Each side of a welding robot's wrist has an opening, one for a drive belt and one for cable plugs, and both need the same lid. Use the tilt axis as the datum, with the long direction pointing back along the arm.

The opening is 64 mm across round the axis and 48 mm high from there to 173 mm back, where its corners are rounded by 18 mm. A recess for a foam gasket runs 3 mm outside its edge, 1 mm deep; the gasket is 1.5 mm thick and has to be covered completely. The milled face reaches about 42 mm above and below the middle. Six M3 threads lie 25, 80 and 135 mm back, 30 mm above and below.

The parts inside end just under the face. The torch cable brushes past outside, so nothing may stand proud. Expect spatter and the odd knock. Weight counts here, at the arm's far end. 1,200 a year.

With parts right up to the face inside and a cable brushing past outside, the lid has to be a flat plate with flush screws.

It is 5052 aluminium, 3 mm thick. That takes the whole countersink of an M3 screw, 1.7 mm deep, with 1.3 mm of straight hole left below. One cover weighs about 110 g; in steel it would be three times that.

The gasket's recess sets the outline. Round the tilt axis it reaches 32 + 3 = 35 mm, so that end is an arc of 35 mm radius. The same radius at the other end gives a plate 213 × 70 mm that ends 178 mm back, 2 mm past the recess. Along the straight sides it lies on metal, which limits how far the gasket is squeezed.

The plate is symmetrical about its long centreline, so the same part fits both sides. It is laser cut, countersunk and painted black.

CAD program (CadQuery, mm):

```python
"""Wrist cover. The tilt axis is at x = 625 and back along the arm is -x; z = 0 lies on the milled face, +z points outward."""

import cadquery as cq

FOREARM_LENGTH = 625
CLEARANCE = {3: 3.4, 4: 4.5, 5: 5.5, 6: 6.6, 8: 9, 16: 18}
COUNTERSINK = 6.8  # for ISO 10642 M3

WRIST_REAR = 482
COVER_R = 35
COVER_T = 3
COVER_HOLES = [(x, way * 30) for x in (490, 545, 600) for way in (1, -1)]

result = (
    cq.Workplane("XY")
    .moveTo((WRIST_REAR + FOREARM_LENGTH) / 2, 0)
    .slot2D(FOREARM_LENGTH - WRIST_REAR + 2 * COVER_R, 2 * COVER_R)
    .extrude(COVER_T)
    .faces(">Z")
    .workplane(origin=(0, 0, COVER_T))
    .pushPoints(COVER_HOLES)
    .cskHole(CLEARANCE[3], COUNTERSINK, 90)
)
```
